Design the ring that holds a small PTFE mixing vessel down on its drive while the glass lid is off. Heights count from the vessel's shoulder.

- Vessel: 58 across below the shoulder, with a neck of 54 above it.
- Three upright M4 rods on a radius of 45, at 30°, 150° and 270°, load the ring with about 150 N each, down from their lower nuts or up from the lid's springs. They must stay put when the lid's nuts come off.
- The lid's own ring starts at 22.
- A bracket hangs below, on two M4 screws from above, 14 to either side of the 90° line and 44 out. It takes up to 135 N sideways.
- At 90° a pipe fitting's nut begins 55 from the axis and reaches up to 3.5. The fitting's body, 16 thick, runs from there in to the vessel, with its top level with the shoulder.
- Up to 80 °C, solvent splashes; 80 a year.

The fitting's nut limits the size: it begins 55 from the axis and stands higher than the ring's underside. An outside diameter of 108 clears it by 1 mm and leaves 7 mm of material outside the rods.

The bore is 54.2, so the ring slips over the neck and sits on the shoulder. The rods screw into three M4 threads in the ring itself, and so stay when the lid comes off. At 10 mm thick there are ten millimetres of thread in each, plenty for 150 N in plastic, and 12 mm remain under the lid's ring. Two 4.5 holes take the bracket's screws.

With a flat underside the ring would have no play over the fitting's body. The rods' 450 N act 16 mm outside the shoulder and bend the rim down by about 0.4 mm, or some 1.2 mm at 80 °C where PP is about a third as stiff, so the ring would press on the fitting and lever at its thread. The underside therefore has a groove at 90°, 12 wide and 2 deep, from bore to rim. At 80 °C it still leaves some 0.8 mm over the body's top, and at the groove's edges the round body already lies 2.7 mm lower.

The ring isn't wetted, so PP will do and costs far less than PTFE. At 80 a year I turn it from rod, drill it in a jig and mill the groove. The outer edges are rounded to 2 for the hands that work there.

The part in CadQuery (millimetres):

```python
"""Middle ring."""

import math
import cadquery as cq

CH = 0.5
RING_D = 108
RING_T = 10
RING_EDGE = 2
RING_BORE = 54.2
TIE_R = 45
TIE_ANGLES = (30, 150, 270)
TIE_M = 4
SADDLE_Y = 44
SADDLE_X = 14
SADDLE_HOLE = 4.5
GROOVE_W = 12
GROOVE_DEEP = 2


def polar(r, angle):
    return (r * math.cos(math.radians(angle)), r * math.sin(math.radians(angle)))


def mixer_ring(bore, hole):
    return (
        cq.Workplane("XY")
        .circle(RING_D / 2)
        .circle(bore / 2)
        .extrude(RING_T)
        .edges("%CIRCLE")
        .edges(cq.selectors.RadiusNthSelector(0))
        .chamfer(CH)
        .edges("%CIRCLE")
        .edges(cq.selectors.RadiusNthSelector(-1))
        .fillet(RING_EDGE)
        .faces(">Z")
        .workplane(origin=(0, 0, RING_T))
        .pushPoints([polar(TIE_R, angle) for angle in TIE_ANGLES])
        .hole(hole)
    )


SADDLE_SEATS = [(a * SADDLE_X, SADDLE_Y) for a in (-1, 1)]

# keeps the loaded rim off the fitting's body
groove = cq.Workplane("XY").box(GROOVE_W, RING_D, 2 * GROOVE_DEEP, centered=(True, False, True))

result = (
    mixer_ring(RING_BORE, TIE_M)
    .faces(">Z")
    .workplane(origin=(0, 0, RING_T))
    .pushPoints(SADDLE_SEATS)
    .hole(SADDLE_HOLE)
    .cut(groove)
)
```
